When a robot's battery drawer is pushed home, something behind the pack has to press it onto its connector and keep it there. That is this part's whole job.

Requirements, from the pack's rear face (y 0, rearward positive) and the drawer floor (z 0):
- The pack is 130 mm wide and 105 mm high, and is lowered in from above.
- Push on the pack: up to 100 N.
- The drawer floor is 2 mm sheet with two 5.5 mm holes at x ±30, y 6.3, open from below.
- The drawer's rear wall has its inner face at y 32. Fingers reach through it to pull, and need 18 mm of free depth.
- 200 a year.

A plain block is enough, so I saw 12 x 20 mm 6061-T6 bar to 80 mm and drill it. Nothing needs milling.

Two M5 threads, 12 mm deep, go in from below at ±30 mm. The screws come up through the sheet, and the top stays clear for lowering the pack.

The bar stands 0.3 mm behind the pack. That is enough to drop the pack in, and too little for it to back off its connector.

Pushed with 100 N at its top edge, the bar tries to tip about its rear lower edge, 6 mm behind the screws. They then pull with 100 x 20 / 6 = 333 N together, which M5 takes easily.

At 12 mm thick the bar ends at y 12.3 and leaves almost 20 mm for the fingers.

CAD program (CadQuery, mm):

```python
"""Battery stop. Here y 0 is the middle of the bar, 6.3 mm behind the pack's rear face; z 0 is the drawer floor."""

import cadquery as cq

PITCH = {3: 0.5, 4: 0.7, 5: 0.8, 6: 1, 8: 1.25, 10: 1.5}
CORE = {3: 2.5, 4: 3.3, 5: 4.2, 6: 5, 8: 6.8, 10: 8.5}
BACKSTOP = (80, 12, 20)
BACKSTOP_SCREW_X = 30


def tapped(wp, d, depth):
    """Blind threads, drilled three pitches deeper."""
    return wp.cboreHole(CORE[d], d, depth, depth + 3 * PITCH[d])


def both(points):
    return [*points, *[(-x, y) for x, y in points]]


# holds the pack on its plug
bar = cq.Workplane("XY").box(*BACKSTOP, centered=(True, True, False))
screws = bar.faces("<Z").workplane(origin=(0, 0, 0)).pushPoints(both([(BACKSTOP_SCREW_X, 0)]))
bar = tapped(screws, 5, 12)

result = bar
```
